This part carries a blood analyzer's probe lift from front to rear.

Places are (mm behind the probe, mm above the wash block's seat); "out" is from the guide block's face.
- Guide block (54, 87): M3 on 24 x 23.
- Drive belt's clamp (38, 62.5): two M3, 9 apart upright.
- Lift motor, NEMA 17 (54, 129); belt idler (54, 4), adjustable.
- Upright lift rail at 24: six M3, 20 apart, from 15 up; buffer (24, 129.5).
- Wash block, 37 out: 12 mm shank, floats 0.5 mm, leaves forward with its tubes; M2.5 at 9 each side.
- Sensor boards, two M3 10 apart: (65, 15) upright and (5, 142) level. The first lies on the plate's outer face, and its light gate reaches through the plate at (83, 15). Flag: M3 at (31, 30.5) and (38, 30.5).
- Belt guard: M3 at 34 behind, 49 out, at heights -3 and 156. Cable arm: M3 on top, 66 behind, 14 and 26 out.

The lift can push with 15 N. Low mass matters. 1,000 a year.

One bent plate holds the whole lift, so rail, motor, idler and wash block share one part's accuracy.

It is 3 mm aluminium, about a third of steel's weight at the same thickness. The alloy is 5052-H32 because it folds round a 3 mm radius, where 6061-T6 tends to crack. It is laser-cut, bent, drilled, tapped and anodised.

Flanges at top and bottom reach 55 mm out from the guide block's face and carry the belt guard between their tips. The lower one also seats the wash block. Its 13 mm slot is open to the front, so the block slides out with its tubes on.

With 15 N at the probe, 34 mm from the plate, the lower flange's 25 mm root sees 15 × 34 / 37.5 = 14 MPa of bending. The probe also stands 29.5 mm ahead of the root's middle, and this twist adds 15 × 29.5 / 75 = 6 MPa of shear. Together they come to √(14² + 3 × 6²) = 17 MPa; 5052-H32 yields at about 190 MPa.

The lower flange stops short of the idler. Behind it the plate runs on downward, with an upright slot for setting the belt's tension.

The part in CadQuery (millimetres):

```python
"""Carriage plate. x runs outward, y to the rear and z up; x = 50 is the guide block's face, y = 0 the probe and z = 199 the wash block's seat."""

import math
import cadquery as cq

PLATE = 2
PROBE_X = 87
PARTITION_X = 36
MOTOR_HOLES = 31
MOTOR_PILOT = 22
TEETH = 20
BELT_PITCH = 2
BELT_BACK = 0.7
PULLEY_D = TEETH * BELT_PITCH / math.pi - 0.51
BELT_R = PULLEY_D / 2 + BELT_BACK / 2
CLAMP_SCREW = 4.5
SENSOR_HOLES = ((-10, -5), (-10, 5))
SENSOR_EYE = 8
FLAG, FLAG_HOLES, FLAG_REACH = (24, 9), ((4, -5.5), (11, -5.5)), 3  # at home a flag reaches so far past its gate's beam
LIFT = 88
LIFT_OVERRUN = 2
TRAVERSE_FACE = PARTITION_X + PLATE
RAIL_Z = 286
WIDE_BLOCK = (51, 30, 12)
WIDE_HOLES = (24, 23)
SLIM_BLOCK = (29, 20, 10)
SLIM_PITCH = 20
BELT_Z = 255
BUFFER_D = 8
HOME_Z = 224
STATION_Z = 214
STATION_EYE_Y = 83
CARRIAGE_X, CARRIAGE_THICK = TRAVERSE_FACE + WIDE_BLOCK[2], 3
CARRIAGE_FACE, CARRIAGE_Y, CARRIAGE_Z, CARRIAGE_REACH = CARRIAGE_X + CARRIAGE_THICK, (17, 80), (196, 355), 105
BLOCK_Y, CLAMP_Y, FLAG_Y = 54, 38, 27
LIFT_RAIL_Y = 24
LIFT_BLOCK_Z = 308
LIFT_MOTOR_Z = 328
LIFT_SPAN = 125
LIFT_EYE_Y = 5
GUARD_Y = (26, 42)
WASH_D = 12
WASH_SCREW = 9
WASH_PLAY = 1
CHAIN_Y = 66
CLEAR = {2: 2.4, 2.5: 2.9, 3: 3.4, 4: 4.5}


def about(middle, size):
    return middle - size / 2, middle + size / 2


def grid(first, second):
    return [(a, b) for a in first for b in second]


def near(x, y, z):
    return cq.selectors.NearestToPointSelector((x, y, z))


def flange(face, way, span):
    """Bent sheet with its outer face at z = face; way (1 or -1) points to the inside of the bend."""
    t, middle = CARRIAGE_THICK, sum(span) / 2
    end, inner = face + way * (2 * t + 5), face + way * t
    return (
        cq.Workplane("XZ", origin=(0, span[1], 0))
        .polyline([(CARRIAGE_X, end), (CARRIAGE_X, face), (CARRIAGE_REACH, face),
                   (CARRIAGE_REACH, inner), (CARRIAGE_FACE, inner), (CARRIAGE_FACE, end)])
        .close()
        .extrude(span[1] - span[0])
        .edges(near(CARRIAGE_X, middle, face)).fillet(2 * t)
        .edges(near(CARRIAGE_FACE, middle, inner)).fillet(t)
    )


SLIM_LENGTH = LIFT + 2 * LIFT_OVERRUN + SLIM_BLOCK[0]
HOLDER_SPAN = (-10, 9)
LIFT_EYE_Z = LIFT_BLOCK_Z + HOLDER_SPAN[0] + 4 + FLAG[0] - FLAG_REACH
SLIM_RAIL_Z = LIFT_BLOCK_Z - LIFT / 2
CLAMP_Z = BELT_Z + BELT_R
STATION_SENSOR_Y = STATION_EYE_Y - SENSOR_EYE
LIFT_SENSOR_Z = LIFT_EYE_Z + SENSOR_EYE

# places on the upright plate, as (y, z)
MOTOR_POINTS = grid(about(BLOCK_Y, MOTOR_HOLES), about(LIFT_MOTOR_Z, MOTOR_HOLES))
WIDE_POINTS = grid(about(BLOCK_Y, WIDE_HOLES[0]), about(RAIL_Z, WIDE_HOLES[1]))
CLAMP_POINTS = [(CLAMP_Y, CLAMP_Z - CLAMP_SCREW), (CLAMP_Y, CLAMP_Z + CLAMP_SCREW)]
SLIM_RAIL_POINTS = [(LIFT_RAIL_Y, SLIM_RAIL_Z + (k - 2.5) * SLIM_PITCH) for k in range(6)]
LIFT_BUFFER = [(LIFT_RAIL_Y, SLIM_RAIL_Z + (SLIM_LENGTH + BUFFER_D) / 2)]
FLAG_POINTS = [(FLAG_Y + a, HOME_Z - b) for a, b in FLAG_HOLES]
STATION_SENSOR_POINTS = [(STATION_SENSOR_Y + a, STATION_Z - b) for a, b in SENSOR_HOLES]
LIFT_SENSOR_POINTS = [(LIFT_EYE_Y + b, LIFT_SENSOR_Z - a) for a, b in SENSOR_HOLES]

# places on the flanges, as (x, y)
GUARD_SCREWS = [(CARRIAGE_REACH - 6, sum(GUARD_Y) / 2)]
CHAIN_ARM_SCREWS = grid((CARRIAGE_X + 14, CARRIAGE_X + 26), [CHAIN_Y])
WASH_POINTS = [(PROBE_X - WASH_SCREW, 0), (PROBE_X + WASH_SCREW, 0)]

(y0, y1), (z0, z1), t = CARRIAGE_Y, CARRIAGE_Z, CARRIAGE_THICK
low, high, idler = z0 + 2 * t, z1 - 2 * t, LIFT_MOTOR_Z - LIFT_SPAN
ear, tail, gap = LIFT_EYE_Z + SENSOR_EYE + 5, STATION_EYE_Y + 10, WASH_D + WASH_PLAY

upright = cq.Workplane("YZ", origin=(CARRIAGE_X, 0, 0))
bottom = cq.Workplane("XY", origin=(0, 0, z0))
top = cq.Workplane("XY", origin=(0, 0, z1 - t))

# a third number in a point is that corner's radius
corners = [(y0, low), (GUARD_Y[1] + 4, low), (GUARD_Y[1] + 4, idler - 10, 2), (y1 - 14, idler - 10, 6),
           (tail, STATION_Z - 12, 3), (tail, STATION_Z + 12, 3), (y1 - 14, STATION_Z + 22, 6), (y1 - 14, RAIL_Z - 26), (y1, RAIL_Z - 12), (y1, high),
           (-5, high, 3), (-5, ear, 2), (y0, ear)]
plate = upright.polyline([p[:2] for p in corners]).close().extrude(t)
for y, z, radius in [p for p in corners if len(p) > 2]:
    plate = plate.edges(near(CARRIAGE_X + t / 2, y, z)).fillet(radius)

tongue = (
    cq.Workplane("XY", origin=(PROBE_X, 0, z0))
    .polyline([(-14, y0), (-14, -13), (14, -13), (14, y0)])
    .close()
    .extrude(t)
    .edges("|Z and <Y").fillet(5)
)
plate = (
    plate
    .union(flange(z1, -1, (y0 + 5, y1 - 3)))
    .union(flange(z0, 1, (y0, GUARD_Y[1])))
    .union(tongue)
)

sensor_window = (
    cq.Workplane("YZ", origin=(CARRIAGE_X, STATION_SENSOR_Y + 4.5, STATION_Z))
    .rect(19, 15.4)
    .extrude(t)
    .edges("|X").fillet(1)
)
plate = plate.cut(sensor_window)

plate = (
    plate.copyWorkplane(bottom)
    .pushPoints([(PROBE_X, -gap)]).slot2D(3 * gap, gap, 90).cutBlind(t)  # the wash block slides out forward
    .pushPoints(WASH_POINTS).circle(2.5 / 2).cutBlind(t)
    .pushPoints(GUARD_SCREWS).circle(3 / 2).cutBlind(t)
)
plate = plate.copyWorkplane(top).pushPoints(GUARD_SCREWS + CHAIN_ARM_SCREWS).circle(3 / 2).cutBlind(t)
plate = (
    plate.copyWorkplane(upright)
    .pushPoints([(BLOCK_Y, LIFT_MOTOR_Z)]).circle((MOTOR_PILOT + 0.2) / 2).cutBlind(t)
    .pushPoints(MOTOR_POINTS + WIDE_POINTS + CLAMP_POINTS).circle(CLEAR[3] / 2).cutBlind(t)
    .pushPoints(SLIM_RAIL_POINTS + LIFT_BUFFER + FLAG_POINTS + STATION_SENSOR_POINTS + LIFT_SENSOR_POINTS).circle(3 / 2).cutBlind(t)
    .pushPoints([(BLOCK_Y, idler)]).slot2D(7.4, CLEAR[3], 90).cutBlind(t)  # belt tension
)

result = plate
```
